Forty a year are needed of a cover that closes the front of a robot's shin shell above the shoe and hides the shoe's rim from above. Heights and distances ahead are from the ankle's pitch axis, widths about the leg's middle plane. The shin shell, 2.5 mm thick, ends 98 mm up; there its front is 45 mm ahead and 82 mm wide, and it widens to 106 mm at the seam with the rear cover, 12 mm ahead. With the foot level, the shoe's rim is 51 mm ahead and 4 mm down in front, and dips to 27 mm down beside the seam. With the toes 35° up, the shoe's instep rises to about 26 mm, between 44 and 74 mm ahead. The foot also rolls 15° to either side while its toes are no more than 18° up or 17° down, and 3° at the ends of its pitch. The part must look one with the painted shin, and carries no load but knocks.

The shape has to continue the shin's skin at the top and stand out over the shoe below. I print it in PA12, which needs no tool for so small a series, and glue it to the shin's edge before painting, so the two look like one shell.

From the joint down it follows the shin at 2.5 mm thickness. Then it steps out and flares to about 65 mm ahead at the hem, well past the shoe's rim. The front hem is about 31 mm above the axis, which clears the instep with the toes fully up. Toward the seam it dips to about 4 mm below the axis, following the rim.

The lowest part is hollowed to a 3.5 mm wall, up to 36 mm above the axis, so that the rising shoe can enter it. Above that the flare is left solid, up to about 20 mm thick, which stiffens the edge that takes the knocks. The seam edge stands back 0.3 mm.

Beside the seam the flare is 128 mm wide, about 1 mm past the shoe's 126 mm on each side. At 122 mm, about 2 mm of rim would show from above on each side, from the seam to about 25 mm ahead.

So wide a flare stands in the way of the rolling shoe, and its hem has to keep above the rim. The closest spot of the rim lies 25 mm ahead, 60 mm out and 19 mm down. A roll of 15° brings it to 60 sin 15° − 19 cos 15° = −3 mm, and toes 18° up bring it to 25 sin 18° − 3 cos 18° = 5 mm above the axis. The hem is about 6 mm above the axis there, which leaves about 1 mm; 2 mm lower, the shoe would strike it.

The rear cover's flare is still 122 mm wide at the seam. I ask its designer to make it 3 mm wider on each side, with its hem 2 mm higher at the seam, so that the two meet without a step.

The model, in FreeCAD:

```python
"""Front cuff: the flared lower tier of the shin's front, glued to it; half = 1 would give the back's.

z = 0 is the floor under the level foot, x = 0 the leg's middle plane, and -y points ahead. The ankle's pitch axis lies at y = -70.3, z = 85.
"""

import math
import FreeCAD as App
import Part
from FreeCAD import Vector

HEIGHT = 1800
WALL = 2.5
SEAM = 0.3
OUT = App.Rotation(Vector(1, 1, 1), 120)  # x to y, y to z, z to x


def block(x0, x1, y0, y1, z0, z1):
    return Part.makeBox(x1 - x0, y1 - y0, z1 - z0, Vector(x0, y0, z0))


def outline(corners):
    """A polygon of corners (x, y, radius), each rounded to its radius."""
    edges, marks = [], []
    for k, (x, y, r) in enumerate(corners):
        here = Vector(x, y, 0)
        back, on = ((Vector(*corners[j % len(corners)][:2], 0) - here).normalize() for j in (k - 1, k + 1))
        angle = back.getAngle(on) / 2
        run = r / math.tan(angle)
        middle = here + (back + on).normalize() * (r / math.sin(angle) - r)
        marks.append((here + back * run, middle, here + on * run))
    for (start, middle, end), (onward, *_) in zip(marks, [*marks[1:], marks[0]]):
        if (end - start).Length > 1e-6:
            edges.append(Part.Arc(start, middle, end).toShape())
        if (onward - end).Length > 1e-6:
            edges.append(Part.LineSegment(end, onward).toShape())
    return Part.Wire(edges)


def slab(wire, x0, x1):
    """Extrudes an outline of (y, z) corners between two values of x."""
    face = Part.Face(wire)
    face.Placement = App.Placement(Vector(x0, 0, 0), OUT)
    return face.extrude(Vector(x1 - x0, 0, 0))


def even(rows, count):
    """Rows at even steps, on curves that pass through the given ones and never overshoot them."""
    steps = [math.hypot(b[0] - a[0], max(abs(v - u) for u, v in zip(a[1:5], b[1:5]))) for a, b in zip(rows, rows[1:])]
    rates = [[(v - u) / h for u, v in zip(a, b)] for a, b, h in zip(rows, rows[1:], steps)]
    slopes = [rates[0], *([2 * p * q / (p + q) if p * q > 0 else 0 for p, q in zip(a, b)] for a, b in zip(rates, rates[1:])), rates[-1]]
    out = []
    for i in range(count):
        s, k = i * sum(steps) / (count - 1), 0
        while k < len(steps) - 1 and s > steps[k]:
            s, k = s - steps[k], k + 1
        t, h = s / steps[k], steps[k]
        out.append([(1 + 2 * t) * (1 - t) ** 2 * a + t * (1 - t) ** 2 * h * p + t * t * (3 - 2 * t) * b + t * t * (t - 1) * h * q for a, b, p, q in zip(rows[k], rows[k + 1], slopes[k], slopes[k + 1])])
    return out


def hull(rows, radii, wall=0.0, count=10):
    """A creased solid through rows (z, x, y, x, y, ...) of corners, each rounded to its radius; with a wall, the room inside."""
    wires = []
    for k, (z, *flat) in enumerate(even(rows, count)):
        points = [Vector(x, y, 0) for x, y in zip(flat[::2], flat[1::2])]
        corners = []
        for before, here, after, r in zip([points[-1], *points], points, [*points[1:], points[0]], radii):
            a, b = (before - here).normalize(), (after - here).normalize()
            inward = here + (a + b).normalize() * (wall / math.sin(a.getAngle(b) / 2))
            corners.append((inward.x, inward.y, r - wall))
        wires.append(outline(corners).translated(Vector(0, 0, z + bool(wall) * ((k == count - 1) - (k == 0)))))
    return Part.makeLoft(wires, True, False, False, 8)


def facets(rows):
    """Rows of a symmetric hull, from (z, half width in front, y of the front, half width, y of the back)."""
    return tuple((z, -f, front, f, front, a, front + 33, a + 0.5, back, -a - 0.5, back, -a, front + 33) for z, f, front, a, back in rows)


SHIN = facets(((110, 41, -115, 53, -10), (200, 41, -115, 53, -9), (255, 42, -118, 57, -5), (320, 44, -126, 60, -1), (385, 44, -136, 61, -1), (440, 45, -144, 62, -4), (515, 44, -149, 59, -20)))
SHIN_RADII = (20, 20, 40, 16, 16, 40)
CUFF = facets(((58, 53, -142, 64, 2), (112, 50, -136, 63, 0), (154, 43, -119, 57, -3), (200, 41.5, -116, 54, -8)))  # beside the seam it is wider than the shoe's rim, and hides it
SHIN_SEAM = -82
FAR = 400
SHIN_TIER = 183


def slice_of(shape, x0=-FAR, x1=FAR, y0=-FAR, y1=FAR, z0=-FAR, z1=2 * HEIGHT):
    return shape.common(block(x0, x1, y0, y1, z0, z1))


def shin_body(wall=0.0):
    return hull(SHIN, SHIN_RADII, wall)


half = -1

cuff = hull(CUFF, SHIN_RADII)
cuff = cuff.common(slab(outline([(-160, 50, 0), (30, 50, 0), (30, 200, 0), (-22, 178, 20), (-84, 124, 12), (-108, 153, 8), (-160, 153, 0)]), -90, 90))
cuff = cuff.fuse(shin_body()).removeSplitter()
room = slice_of(hull(CUFF, SHIN_RADII, WALL + 1), z1=121)
cuff = cuff.cut(room)
cuff = cuff.cut(shin_body(WALL))
cuff = cuff.cut(slab(outline([(-160, 40, 0), (30, 40, 0), (30, 138, 0), (-30, 130, 12), (-84, 79, 4), (-116, 115, 10), (-160, 117, 0)]), -90, 90))  # the hem, clear of the rolling shoe
cuff = slice_of(cuff, z1=SHIN_TIER, **(dict(y0=SHIN_SEAM + SEAM) if half > 0 else dict(y1=SHIN_SEAM - SEAM)))

result = cuff
Part.show(result)
```
